- Upper part of a toy aircraft's slide-in battery pack. A child must not be able to open it.
- Datum: pack's centreline, front end at y 0, z from the joint with the base.
- Base: flat ABS floor, with two 1.4 mm pegs, 2.5 mm high, at x ±10, y 71.3. Under the middle of the lid's rim it has a pointed ridge for the weld to melt, 0.5 mm wide and 0.35 mm high, across the front between the openings and along the sides to y 66.35.
- Cell: 30 x 60 x 10 mm, from y 9.2; it may swell by 1.5 mm.
- Charge board: upright, 29.6 mm wide, 1 mm thick, y 5 to 6, top at z 11.3; its upper edge needs holding.
- Through the front: two contact blades at x ±2.5, z 3.1 to 6.1, and an upright USB socket, 2.6 x 7.5 mm, centred at x 11, z 5.65.
- Bay: 33.8 mm wide, pads at z 12.6; hull ribs stop the front end.
- The tail shows, and continues the roof: z 14.0 at y 66, 13.3 at y 75.3.
- 100,000 a year.

A child could prise a snap open, and there is no room for screws beside the cell, so I weld the lid on by ultrasound. That calls for the base's own plastic, ABS, and a plain flat rim, 1.0 mm wide.

The roof over the cell is also 1.0 mm thick with its outside at z 12.5. That leaves 11.5 mm inside: the 10 mm cell and its 1.5 mm of swelling, and still 0.1 mm under the hull's pads. A cross wall at y 69.5 keeps the cell off the tail.

Two bosses with 1.5 mm holes drop over the pegs and place the lid before welding. Two cross ribs reach 1.2 mm down from the roof and hold the charge board's upper edge between them.

The front has two notches open to the rim, one for the blades and one for the USB plug, so the mould opens straight. The nose is chamfered by 1.5 mm to find its way into the bay.

The model, in FreeCAD:

```python
"""Battery lid. Here the pack's front end is at y -16, and the joint with the base at z 25.9."""

import math
import FreeCAD as App
import Part
from FreeCAD import Vector

THIN = 1.0
DRAFT = 1.0
BAY_Y = 50
CELL = (30, 60, 10)
CELL_Y = -6.8
CASE_HALF = 16.45
CASE_Y = (-16, 59.3)
CASE_Z = (24.9, 38.4)
CASE_LEAD = 1.5
CHARGER = (29.6, 11.3)
CHARGER_T = 1.0
USB_X = 11
USB = (7.5, 2.6, 4.9)
CONTACT_Z = 30.5
CONTACT_Y = -11


def sin(a):
    return math.sin(math.radians(a))


def cos(a):
    return math.cos(math.radians(a))


def tan(a):
    return math.tan(math.radians(a))


def both_sides(half):
    return [*half, *((-x, y) for x, y in reversed(half))]


def pairs(points):
    return [(side * x, *rest) for x, *rest in points for side in (1, -1)]


def oblong(x0, x1, y0, y1):
    return [(x0, y0), (x1, y0), (x1, y1), (x0, y1)]


def outline(corners, z, inset=0):
    """A polygon at height z whose sides stand inset inside those through the corners, which run anticlockwise."""
    points = [Vector(x, y, z) for x, y in corners]
    inward = [Vector(0, 0, 1).cross(b - a).normalize() for a, b in zip(points, points[1:] + points[:1])]
    moved = [p + (m + n) * (inset / (1 + m.dot(n))) for p, m, n in zip(points, inward[-1:] + inward, inward)]
    return Part.makePolygon(moved + moved[:1])


def drafted(corners, z0, z1, draft=DRAFT, inset=0):
    """The outline through the corners, carried from z0 to z1 and narrowing by the draft."""
    wires = [outline(corners, z, inset + abs(z - z0) * tan(draft)) for z in (z0, z1)]
    return Part.makeLoft(wires, True, True)


def rib(x0, x1, y0, y1, root, tip):
    """A rib that has these sizes at its tip."""
    return drafted(oblong(x0, x1, y0, y1), tip, root, -0.6)


def about(middle, width):
    return middle - width / 2, middle + width / 2


def post(x, y, d, root, tip, draft=0.6):
    """A round post or core pin along z, d across at its tip."""
    base = Vector(x, y, min(root, tip))
    height = abs(tip - root)
    if not draft:
        return Part.makeCylinder(d / 2, height, base)
    radii = (d / 2 + height * tan(draft), d / 2)[::1 if tip > root else -1]
    return Part.makeCone(*radii, height, base)


def plane_at(point, normal):
    return App.Placement(point, App.Rotation(Vector(0, 0, 1), normal))


def plane_through(a, b, c):
    return plane_at(a, (b - a).cross(c - a))


def below(shape, plane, inset=0):
    """The part of the shape that lies more than inset below the plane."""
    above = Part.makeBox(200, 200, 100, Vector(-100, -100, -inset))
    return shape.cut(above.transformed(plane.toMatrix()))


CHARGER_Z = CASE_Z[0] + THIN + CHARGER[1] / 2  # the charge board stands across the pack, its parts facing forward
TAIL = both_sides([(CASE_HALF + 0.1, BAY_Y + 0.35), (CASE_HALF + 0.1, 55), (15.2, CASE_Y[1])])
CASE_NOSE = [(CASE_HALF - CASE_LEAD, CASE_Y[0]), (CASE_HALF, CASE_Y[0] + 2 * CASE_LEAD)]
CASE = both_sides([*CASE_NOSE, (CASE_HALF, 54)])
CASE_SEAM, CASE_PEGS, PEG_D = CASE_Z[0] + THIN, pairs([(10, 55.3)]), 1.4
CHARGER_SLOT = [(CONTACT_Y - THIN, CONTACT_Y - 0.1), (CONTACT_Y + CHARGER_T + 0.1, CONTACT_Y + CHARGER_T + THIN)]  # the ribs before and behind the charge board's edges


def case_form(inset):
    """The battery's case above its seam; with an inset, the room inside."""
    tail_top = plane_through(Vector(0, BAY_Y, 39.9), Vector(1, BAY_Y, 39.9), Vector(0, CASE_Y[1], 39.2))
    nose_top = plane_at(Vector(0, CASE_Y[0], CASE_Z[1] - CASE_LEAD), Vector(0, -sin(35), cos(35)))
    tail = below(drafted(TAIL, CASE_SEAM, 41, 1.6, inset), tail_top, inset)
    case = below(drafted(CASE, CASE_SEAM, CASE_Z[1] - inset, DRAFT, inset), nose_top, inset)
    return tail.fuse(case).removeSplitter()


def contact_notches():
    """In the pack's nose, for the blades and for the USB plug, which so goes in only when the pack is out of the aircraft."""
    return [drafted(oblong(*about(x, wide), CASE_Y[0] - 1, CASE_Y[0] + 2), CASE_SEAM, top, 3)
            for x, wide, top in ((0, 9, CONTACT_Z + 2.5), (USB_X, USB[1] + 1.4, CHARGER_Z + USB[0] / 2 + 0.3))]


end = CELL_Y + CELL[1] + 0.3
lid = case_form(0)
for room in [case_form(THIN), *contact_notches()]:
    lid = lid.cut(room)
added = [rib(-13.5, 13.5, *ribs, CASE_Z[1] - THIN / 2, CASE_Z[1] - THIN - 1.2) for ribs in CHARGER_SLOT]
added.append(rib(-13.5, 13.5, end, end + THIN - 0.1, CASE_Z[1] + 0.6, CASE_SEAM + 1))  # a flat wall behind the cell
added += [post(x, y, 3.4, CASE_Z[1] + 0.5, CASE_SEAM) for x, y in CASE_PEGS]
lid = lid.multiFuse(added).removeSplitter()
for x, y in CASE_PEGS:
    lid = lid.cut(post(x, y, PEG_D + 0.1, CASE_SEAM, CASE_SEAM + 2.8, 0))
    lid = lid.cut(post(x, y, PEG_D - 0.2, CASE_SEAM + 2.8, CASE_Z[1]))

result = lid
Part.show(result)
```
